- Leg of a delivery drone, between a pivoting socket at the hub and a tee on the landing skid.
- Datum: lower end face, z up along the leg. The leg leans 14° outward going down.
- Tee: 16.1 mm bore, shoulder at z = 0, mouth at z = 28.5. Two M2.5 screws enter at z = 16.5, from inboard and outboard.
- Upper socket: 16.1 mm bore, mouth at z = 313, shoulder at z = 341. Two M3 screws enter at z = 323, from front and rear.
- Both ends are bonded too.
- Hard landing: 80 N straight up, on a line 109 mm outboard of the tube at the upper socket's mouth.
- The leg is lifted in flight, so mass counts.
- Stock tube only; 6,000 a year.

Landing sets the wall. At the upper socket's mouth the moment is 80 N × 109 mm = 8.7 N m. A 16 mm tube with a 1 mm wall has a section modulus of 166 mm³, so the stress is 52 MPa. That is roughly half of what I expect rolled phenolic laminate to bear in bending, and a drop test has to confirm it. A thicker wall would add weight for the retract to lift.

The tube is sawn to 341 mm and drilled. The upper holes, 3.2 mm, run fore and aft. They lie on the neutral axis of the landing bend, where they weaken the tube least. The lower holes, 2.7 mm, run across, in line with the tee's screws. They sit in the more strained walls, but the moment is much smaller there and the tee surrounds them.

Glue carries the load at both ends, and the screws hold each joint in line while it sets.

CAD program (build123d, mm):

```python
"""Leg tube."""

from build123d import *

TUBE_WALL = 1
LEG_D = 16
LEG_TUBE = 341
LEG_SEAT = 16
LEG_SCREW = 34
TEE_SEAT = 9.5
TEE_SCREW_Z = 26


def turned(*profile):
    """A solid of revolution about z from (radius, z) corners; a third number rounds that corner."""
    with BuildPart(mode=Mode.PRIVATE) as body:
        with BuildSketch(Plane.XZ) as section:
            Polygon(*[corner[:2] for corner in profile], align=None)
            for r, z, radius in (corner for corner in profile if len(corner) == 3):
                fillet(section.vertices().sort_by_distance(Vector(r, z))[0], radius)
        revolve(axis=Axis.Z)
    return body.part


def ring(outside, bore, height):
    return turned((bore / 2, 0), (outside / 2, 0), (outside / 2, height), (bore / 2, height))


def cross_hole(d, x=0, z=0, length=60):
    """A round hole along y."""
    return Solid.make_cylinder(d / 2, length, Plane((x, -length / 2, z), z_dir=(0, 1, 0)))


with BuildPart() as tube:
    add(ring(LEG_D, LEG_D - 2 * TUBE_WALL, LEG_TUBE))
    add([cross_hole(3.2, z=LEG_TUBE + LEG_SEAT - LEG_SCREW), cross_hole(2.7, z=TEE_SCREW_Z - TEE_SEAT).rotate(Axis.Z, 90)], mode=Mode.SUBTRACT)

result = tube.part
```
